- Carries the flight battery on top of a camera drone, above its electronics.
- Datum: the middle of four M3 standoffs, 6 mm across, at x ±104 and y ±30. The tray lies on them and is screwed from above.
- Battery: 176 × 52 × 51 mm, 0.93 kg, long side on x, centred at x = 3. It sits on a sponge pad 130 × 40 × 2 mm, glued to the tray at the same centre.
- One hook-and-loop strap, 20 wide and 1.2 thick, goes round battery and tray at x = 0.
- The battery's leads run under the tray and are tied to it near its long edges.
- Worst load: 18 N down, the battery at twice its weight.
- Outdoors, dry. Every gram shortens the flight.
- 200 a year.

The load is small and the area large, so I want a thin, light sheet with no tooling. Phenolic laminate, 2 mm thick, is drilled and routed to 226 × 84 mm, which leaves at least 7 mm outside each screw hole.

Seven windows, 26 × 32 mm, take out the middle and leave 5 mm bars between them. They are 8 mm narrower than the pad, so it keeps a 4 mm glued ledge along each side. Two slots, 20.6 × 3.5 mm, stand 53.2 mm apart, so the strap drops straight down the battery's sides. Eight more slots nearer the edges take cable ties.

Taken as a beam on its standoffs, the tray sees 640 N mm at the middle. There, 45 mm of width remains between windows and slots, so the stress is 640 / (45 × 2²/6) = 21 MPa. That is low for this laminate.

CAD program (FreeCAD, mm):

```python
"""Battery tray."""

import FreeCAD as App
import Part
from FreeCAD import Vector

SIDES = (-1, 1)
PLATE = 2
M3_CLEAR = 3.4
TRAY_X = 113
TRAY_Y = 42
TRAY_POST = (104, 30)
TRAY_WINDOWS, TRAY_SLOTS = (-93, -62, -31, 0, 31, 62, 93), (-88, -56, 56, 88)
PACK_W = 52
PAD_W = 40
STRAP_W = 20
STRAP_T = 1.2


def rounded_plate(x, y, length, width, radius):
    box = Part.makeBox(length, width, PLATE, Vector(x - length / 2, y - width / 2, 0))
    corners = [e for e in box.Edges if e.BoundBox.ZLength > PLATE / 2]
    return box.makeFillet(radius, corners)


def slot(x, y, length, width):
    r = width / 2
    h = length / 2 - r
    a, b = Vector(x - h, y - r, 0), Vector(x + h, y - r, 0)
    c, d = Vector(x + h, y + r, 0), Vector(x - h, y + r, 0)
    wire = Part.Wire([
        Part.LineSegment(a, b).toShape(),
        Part.Arc(b, Vector(x + length / 2, y, 0), c).toShape(),
        Part.LineSegment(c, d).toShape(),
        Part.Arc(d, Vector(x - length / 2, y, 0), a).toShape(),
    ])
    return Part.Face(wire).extrude(Vector(0, 0, PLATE))


def drill(shape, points, diameter):
    return shape.cut([Part.makeCylinder(diameter / 2, PLATE, Vector(x, y, 0)) for x, y in points])


TRAY_BOLTS = [(i * TRAY_POST[0], j * TRAY_POST[1]) for i in SIDES for j in SIDES]

part = rounded_plate(0, 0, 2 * TRAY_X, 2 * TRAY_Y, 8)
openings = [rounded_plate(x, 0, 26, PAD_W - 8, 4) for x in TRAY_WINDOWS]
openings += [slot(x, s * (TRAY_Y - 9), 20, 8) for x in TRAY_SLOTS for s in SIDES]
openings += [slot(0, s * (PACK_W + STRAP_T) / 2, STRAP_W + 0.6, 3.5) for s in SIDES]
part = part.cut(openings)
part = drill(part, TRAY_BOLTS, M3_CLEAR)

result = part
Part.show(result)
```
